This fin drives the robot fish: it needs at least 90 cm² of side area, a firm root and a soft tip. With x back from the snout and z up, the tail shell ends at x 531, where it is 21 mm wide and 61 mm high about z 118. The fin should carry on that shape and its scales, and may reach x 700.

A steel spine, 0.6 mm thick, lies in the middle plane about z 120. It comes out of the shell 26 mm high, widens from x 537 to 61 mm at x 588, and narrows to 26 mm at its end, x 602. It has 6 mm holes at (548, 120), (566, 120), (582, 135), (582, 105) and (590, 120). The water pushes sideways with about 4 N, reversing four times a second. The fin must never creep off the spine. Pool water; we build 100 a year.

Glue alone would peel from thin steel under a reversing load, so the silicone is pressed round the spine in the mould. It flows through the five 6 mm holes and locks itself on.

The fan reaches x 640 and stands about 124 mm high, which gives some 104 cm². It thins from 4.4 mm at x 550 to 2.8 mm at the tip. The last 38 mm lie beyond the steel and bend freely.

Eleven flutes on each face, 4.5 degrees apart, leave the rays standing. They are at most 0.85 mm deep, so at the spine's end about 0.6 mm of silicone still covers the steel. Fine grooves, 0.25 mm deep, cross the rays for looks.

At the root a solid stump continues the shell's section from x 531 to 557 and carries three columns of small scales, so the seam reads as one more scale edge.

The model, in CadQuery:

```python
"""Tail fin."""

import math
import cadquery as cq

AXIS_Z = 118
BODY_ROWS = [
    (508, 16.8, 87, 151.5, 2.7, 2.7, 118), (526, 12, 88.5, 148, 2.6, 2.6, 118), (540, 7.6, 84, 152, 2.6, 2.6, 118),
    (562, 3.6, 74, 162, 2.6, 2.6, 118),
]
RIM_W, RIM_H = 1.7, 0.6  # the raised edge of a scale
BEVEL_ABOVE, BEVEL_BELOW, BEVEL_RUN = 0.5, 2.5, 3.5  # the walls round a scale slope by the run, from above the skin to below it
ROOT_X0, ROOT_X1 = 531, BODY_ROWS[-1][0] - 2
FLUTE_DEPTH = 0.85
TAIL_TOP = [(532.5, 148), (544, 156), (559, 167), (577, 175), (593, 179)]
TAIL_RIM = [(593, 179), (615, 173), (627, 158), (635, 143), (640, 117), (635, 90), (626, 74), (614, 61), (592, 55)]
TAIL_BOTTOM = [(592, 55), (573, 60), (556, 70), (542, 81), (532.5, 88)]
THICK_X, THICK = 550, 4.4
THIN_X, THIN = 640, 2.8
HUB = (455, 117)
RAYS, RAY_STEP, FLUTE, REACH = 11, 4.5, 0.4, (100, 195)
JOINT_FIRST, JOINT_PITCH, JOINT_COUNT, JOINT_W, JOINT_DEPTH = 108, 4, 15, 1, 0.25  # fine grooves across the tail fin's rays, on arcs about their hub
ROOT_SCALES = [(539, 4), (548, 5), (557, 6)]  # rear edge and count of each column of small scales
ROOT_SCALE, ROOT_PITCH = (13, 7.8), 14
SPINE_T, SPINE_KEY_D = 0.6, 6  # steel sheet in the tail fin
SPINE_TANG_X, SPINE_Z, SPINE_TANG_WIDTH = 518.5, 120, 26
SPINE_BLADE = [(537, 13), (588, 31), (602, 13)]  # x, half height
SPINE_KEYS = [(548, 0), (566, 0), (582, 15), (582, -15), (590, 0)]
FAR = 70  # beyond either flank


def row_slopes():
    rates = [[(v - u) / (b[0] - a[0]) for u, v in zip(a[1:], b[1:])] for a, b in zip(BODY_ROWS, BODY_ROWS[1:])]
    return [rates[0], *([2 * p * q / (p + q) if p * q > 0 else 0 for p, q in zip(a, b)] for a, b in zip(rates, rates[1:])), rates[-1]]


ROW_SLOPES = row_slopes()


def station(x):
    """The row at x, on curves that pass through the given rows and never overshoot them."""
    k = max(i for i, row in enumerate(BODY_ROWS[:-1]) if row[0] <= x)
    h = BODY_ROWS[k + 1][0] - BODY_ROWS[k][0]
    t = (x - BODY_ROWS[k][0]) / h
    return [(1 + 2 * t) * (1 - t) ** 2 * a + t * (1 - t) ** 2 * h * p + t * t * (3 - 2 * t) * b + t * t * (t - 1) * h * q
            for a, b, p, q in zip(BODY_ROWS[k][1:], BODY_ROWS[k + 1][1:], ROW_SLOPES[k], ROW_SLOPES[k + 1])]


def section(x, inset):
    """The body's outline across x, lying `inset` under the skin."""
    half, belly, back, above, below, mid = station(x)
    lean = [inset * math.hypot(1, (b - a) / 2) for a, b in zip(station(x - 1), station(x + 1))]
    half, belly, back = half - lean[0], belly + lean[1], back - lean[2]
    mid = min(max(mid, belly + 0.3 * (back - belly)), back - 0.3 * (back - belly))
    points = []
    for k in range(24):
        c, s = math.cos(k * math.pi / 12), math.sin(k * math.pi / 12)
        high, n = (back - mid, above) if s > 0 else (mid - belly, below)
        r = (abs(c) ** n + abs(s) ** n) ** (-1 / n)
        points.append(cq.Vector(x, mid + high * r * s, -half * r * c))
    return cq.Wire.assembleEdges([cq.Edge.makeSpline(points, periodic=True, parameters=list(range(25)))])


def skin(x0, x1, inset, step):
    """The solid body from x0 to x1, `inset(x)` under the skin."""
    count = max(math.ceil((x1 - x0) / step), 3)
    stations = [x0 + (x1 - x0) * k / count for k in range(count + 1)]
    return cq.Solid.makeLoft([section(x, inset(x)) for x in stations])


def lapped(shapes):
    """What shows of each of the overlapping shapes, less the raised rim along its rear edge; the first lies on top."""
    cells = []
    for k, shape in enumerate(shapes[1:], 1):
        shown = shape.translate(cq.Vector(-RIM_W, 0, 0)).cut(*shapes[:k]).clean()
        cells += [face for face in shown.Faces() if face.Area() > 25]
    return cells


def flank_z(x, y):
    """Height of the upper skin over the fin's middle plane; 0 beyond the fish's outline."""
    half, belly, back, above, below, mid = station(x)
    high, n = (back - mid, above) if y > mid else (mid - belly, below)
    return half * max(1 - (abs(y - mid) / high) ** n, 0) ** (1 / n)


def punch(cell):
    """A prism across the fish in the shape of a cell, which narrows where it passes through the skin."""
    box, middle = cell.BoundingBox(), cell.Center()
    narrow = [max(1 - 2 * BEVEL_RUN / length, 0.75) for length in (box.xlen, box.ylen)]
    runs = [[edge.positionAt(k / 8) for k in range(9)] for edge in cell.outerWire()]

    def levels(p):
        x, y = middle.x + narrow[0] * (p.x - middle.x), middle.y + narrow[1] * (p.y - middle.y)
        z = flank_z(p.x, p.y)
        return (p.x, p.y, FAR), (p.x, p.y, z + BEVEL_ABOVE), (x, y, min(z, flank_z(x, y)) - BEVEL_BELOW), (x, y, -12)

    rims = [
        cq.Wire.assembleEdges([
            cq.Edge.makeSpline([cq.Vector(*levels(p)[k]) for p in run], parameters=list(range(9))) for run in runs
        ])
        for k in range(4)
    ]
    return cq.Solid.makeLoft(rims, True)


def hollow(cell, front, rear):
    """The tool that sinks a scale into the upper flank, `front` deep at its front and `rear` deep at its rear."""
    box = cell.BoundingBox()
    x0, x1 = box.xmin, box.xmax

    def depth(x):
        return rear + (front - rear) * ((x1 - min(x, x1)) / (x1 - x0)) ** 1.3

    floor = skin(x0 - 1, x1 + 1, depth, 9)
    span = cq.Solid.makeBox(ROOT_X1 - ROOT_X0 + 1, 220, FAR + 1, cq.Vector(ROOT_X0 - 0.5, 0, -1))
    return cq.Workplane(obj=punch(cell)).intersect(span).cut(floor).solids().vals()


def half_thickness(x):
    return THICK / 2 - (THICK - THIN) / 2 * (x - THICK_X) / (THIN_X - THICK_X)


def wedge(inset):
    """The space between the fin's two faces, `inset` under them."""
    x0, x1 = 500, 660
    h0, h1 = half_thickness(x0) - inset, half_thickness(x1) - inset
    return (
        cq.Workplane("XZ", origin=(0, 200, 0))
        .polyline([(x0, -h0), (x1, -h1), (x1, h1), (x0, h0)])
        .close()
        .extrude(200)
    )


def make_flute(angle):
    """The tool for a flute along a ray, in the upper face."""
    c, s = math.cos(math.radians(angle)), math.sin(math.radians(angle))
    rings = []
    for r in REACH:
        x, y = HUB[0] + r * c, HUB[1] + r * s
        width = FLUTE * r * math.radians(RAY_STEP)
        depth = min(FLUTE_DEPTH, width / 4)
        radius = width**2 / (8 * depth) + depth / 2
        plane = cq.Plane(origin=(x, y, half_thickness(x) - depth + radius), xDir=(0, 0, 1), normal=(c, s, 0))
        rings.append(cq.Workplane(plane).circle(radius).val())
    return cq.Solid.makeLoft(rings)


def make_fan():
    """A fin in the xy plane that thins toward its rim; flutes on both faces leave its rays standing, and the joints are sunk into them."""
    flutes = [make_flute((k - (RAYS - 1) / 2) * RAY_STEP) for k in range(RAYS)]
    core = wedge(JOINT_DEPTH)
    joints = [
        cq.Workplane(origin=(*HUB, -THICK))
        .circle(JOINT_FIRST + k * JOINT_PITCH + JOINT_W)
        .circle(JOINT_FIRST + k * JOINT_PITCH)
        .extrude(2 * THICK)
        .cut(core)
        .val()
        for k in range(JOINT_COUNT)
    ]
    return (
        cq.Workplane(origin=(0, 0, -2 * THICK))
        .moveTo(*TAIL_TOP[0])
        .spline(TAIL_TOP[1:], includeCurrent=True)
        .polyline(TAIL_RIM[1:], includeCurrent=True)
        .spline(TAIL_BOTTOM[1:], includeCurrent=True)
        .close()
        .extrude(4 * THICK)
        .intersect(wedge(0))
        .cut(cq.Workplane().newObject(flutes + [flute.mirror("XY") for flute in flutes]))
        .cut(cq.Workplane().newObject(joints))
    )


def make_stump():
    """The scaled root."""
    centres = [(x - ROOT_SCALE[0], AXIS_Z + (k - (count - 1) / 2) * ROOT_PITCH) for x, count in ROOT_SCALES for k in range(count)]
    scales = [cq.Face.makeFromWires(wire) for wire in cq.Workplane().pushPoints(centres).ellipse(*ROOT_SCALE).vals()]
    collar = cq.Face.makePlane(100, 20, cq.Vector(ROOT_X0 - 8.5, AXIS_Z, 0), cq.Vector(0, 0, 1))
    tools = [tool for cell in lapped([collar, *scales]) for tool in hollow(cell, 1, RIM_H)]
    patch = collar.fuse(*scales).clean().Faces()[0]
    return (
        cq.Workplane(obj=skin(ROOT_X0, ROOT_X1, lambda x: 0, 5))
        .intersect(cq.Workplane(obj=cq.Solid.extrudeLinear(patch, cq.Vector(0, 0, FAR))))
        .cut(cq.Workplane().newObject(tools))
        .mirror("XY", union=True)
    )


def make_fin_spine():
    top = [(SPINE_TANG_X, SPINE_TANG_WIDTH / 2), *SPINE_BLADE]
    keys = cq.Workplane(origin=(0, SPINE_Z, -SPINE_T / 2)).pushPoints(SPINE_KEYS).circle(SPINE_KEY_D / 2).extrude(SPINE_T)
    return (
        cq.Workplane(origin=(0, SPINE_Z, -SPINE_T / 2))
        .polyline([(x, -h) for x, h in top] + [(x, h) for x, h in top[::-1]])
        .close()
        .extrude(SPINE_T)
        .edges("|Z")
        .fillet(2)
        .cut(keys)
    )


result = make_fan().union(make_stump()).cut(make_fin_spine())
```
